One sliding spool makes a truck pump raise, hold or lower the tipping body. Millimetres from the housing's front face, rearward positive, at hold.

- Bore 25; stroke 12.7 each way. Galleries: bypass 20–35, delivery 41–54, ram 61–83, tank 90–100.
- Hold: delivery to bypass, ram shut. Forward: delivery to ram, never ram to bypass. Rearward: ram to tank, opening gradually.
- Housing O-rings at 1.5 and 104.
- Front: air piston, bore 25.05, airtight on the spool; 12.6 pin at −90.5.
- Rear: stop washer at 124.7, 2 thick, with a 22 circlip; cable cap, bore 12.8, on a 5 spring pin at 150.5.
- 202 l/min; jets must not hold the spool against its 209 N centring spring.
- Ram leak in hold: 100 ml/min at 140 bar, oil 0.026 Pa s.
- Rear end meets salt.
- 3,000 a year.

Leakage and timing set this part. It is turned from 42CrMo4, hardened, ground undersize and nickel-plated, because its rear end meets salt. The 24.98 mm is the size over the nickel: on a spool ground to 24.98, a coat of 0.01 mm would fill the bore and jam it.

The middle land runs from 48 to 61.2. Moving forward, it shuts the bypass at 7 mm and opens the ram at 7.2, so the two never join. Rearward, a taper on the rear land opens from nothing at 7 mm to π/4 × (25² − 22.5²) = 93 mm² at full stroke.

In hold each side of the ram gallery is sealed over 7 mm, or 5.8 without two balancing grooves. Centred, both pass 2 × π × 25 × 0.01³ × 14 / (12 × 2.6e-8 × 5.8) = 1,215 mm³/s, or 73 ml/min; off centre they pass more, so the limit is to be tested.

At hold the 14 mm front neck leaves 337 mm², so 202 l/min flows at 10 m/s. A 45 degree flank in each neck turns the jet against the housing, which leaves less force on the spool.

A 12.7 mm eye takes the piston's pin, and a 12 mm stem the cap.

The part in build123d (millimetres):

```python
"""Spool."""

from build123d import *

EDGE = 0.5
CORD_W = 3.3
CORD_DEPTH = 2
VALVE_L = 112
DELIVERY = (41, 54)
WORK = (61, 83)
RETURN = (90, 100)
SPOOL_BORE = 25
STROKE, SPOOL_D, SPOOL_NECK = 12.7, 24.98, 14
SHUT, OVERLAP = 7, 0.2  # toward raise, the middle land shuts the bypass before it opens the ram
NECKS = [(18.5, DELIVERY[0] + SHUT), (DELIVERY[1] + SHUT + OVERLAP, RETURN[0] - STROKE)]
THROTTLE = [(22.5, NECKS[1][1]), (SPOOL_D, WORK[1])]  # a taper on the rear land meters the lowering
RIDGE_D, RIDGE_Z = 19, (30.5, 32)
RIDGE = [(RIDGE_D, RIDGE_Z[0]), (RIDGE_D, RIDGE_Z[1]), (SPOOL_NECK, RIDGE_Z[1] + (RIDGE_D - SPOOL_NECK) / 2)]
NECK_CONE = [(SPOOL_NECK, NECKS[1][1] - (THROTTLE[0][0] - SPOOL_NECK) / 2), THROTTLE[0]]
BALANCE_D, BALANCE_W, BALANCE_Z = 24.2, 0.6, (50, 52.5, 55.5, 58.5, 85, 87.5)  # grooves that even out the pressure round the lands
TANG_W, TANG_L, EYE_D, EYE_Z, SPOOL_FRONT, AIR_GROOVE = 14.2, 24, 12.7, -90.5, -101, -28
WASHER_T = 2
TAIL_D = 22
SNAP_T = 1.2
SNAP_GROOVE = 21
TAIL_Z = VALVE_L + STROKE
SNAP_Z = TAIL_Z + WASHER_T
TAIL_LEAD = [(SPOOL_D, TAIL_Z - 2), (23.8, TAIL_Z)]  # lead-in for the rear O-ring
STEM_Z = VALVE_L + 17.5
STEM_D = 12
STEM_END = VALVE_L + 44.5
STOP_PIN = 5
STOP_PIN_Z = VALVE_L + 38.5


def rod(d, start, end, places=((0, 0),), mode=Mode.ADD):
    with Locations(*[(x, y, (start + end) / 2) for x, y in places]):
        Cylinder(d / 2, abs(end - start), mode=mode)


def groove(root_d, start, width):
    add(Pos(0, 0, start) * (Solid.make_cylinder(root_d, width) - Solid.make_cylinder(root_d / 2, width)), mode=Mode.SUBTRACT)


def cross_hole(d, z, rotation=0):
    with Locations(Location((0, 0, z), (0, 0, rotation))):
        Cylinder(d / 2, 100, rotation=(0, 90, 0), mode=Mode.SUBTRACT)


def flats(width, start, end):
    with Locations(*[(side * (width / 2 + 10), 0, (start + end) / 2) for side in (1, -1)]):
        Box(20, 60, abs(end - start), mode=Mode.SUBTRACT)


def half_section(*points):
    """The section of a turned piece from its points (diameter, z)."""
    return Face(Wire.make_polygon([(d / 2, 0, z) for d, z in points]))


def rims(part, *circles):
    """The round edges of a turned piece that lie at (diameter, z)."""
    return [e for e in part.edges().filter_by(GeomType.CIRCLE) if any(abs(2 * e.radius - d) + abs(e.arc_center.Z - z) < 1e-3 for d, z in circles)]


with BuildPart() as spool:
    rod(SPOOL_D, SPOOL_FRONT, NECKS[1][1])
    revolve(half_section((0, NECKS[1][1]), *THROTTLE, *TAIL_LEAD, (0, TAIL_Z)), Axis.Z)
    rod(TAIL_D, TAIL_Z, STEM_Z)
    rod(STEM_D, STEM_Z, STEM_END)
    chamfer(rims(spool, (SPOOL_D, SPOOL_FRONT), (STEM_D, STEM_END)), 1)
    chamfer(rims(spool, (TAIL_D, STEM_Z)), EDGE)
    for start, end in NECKS:
        groove(SPOOL_NECK, start, end - start)
    for flank in (RIDGE, NECK_CONE):
        revolve(half_section((0, flank[0][1]), *flank, (0, flank[-1][1])), Axis.Z)
    for z in BALANCE_Z:
        groove(BALANCE_D, z, BALANCE_W)
    groove(SPOOL_BORE - 2 * CORD_DEPTH, AIR_GROOVE, CORD_W)
    groove(SNAP_GROOVE, SNAP_Z, SNAP_T + 0.1)
    flats(TANG_W, SPOOL_FRONT, SPOOL_FRONT + TANG_L)
    cross_hole(EYE_D, EYE_Z)
    cross_hole(STOP_PIN, STOP_PIN_Z)

result = spool.part
```
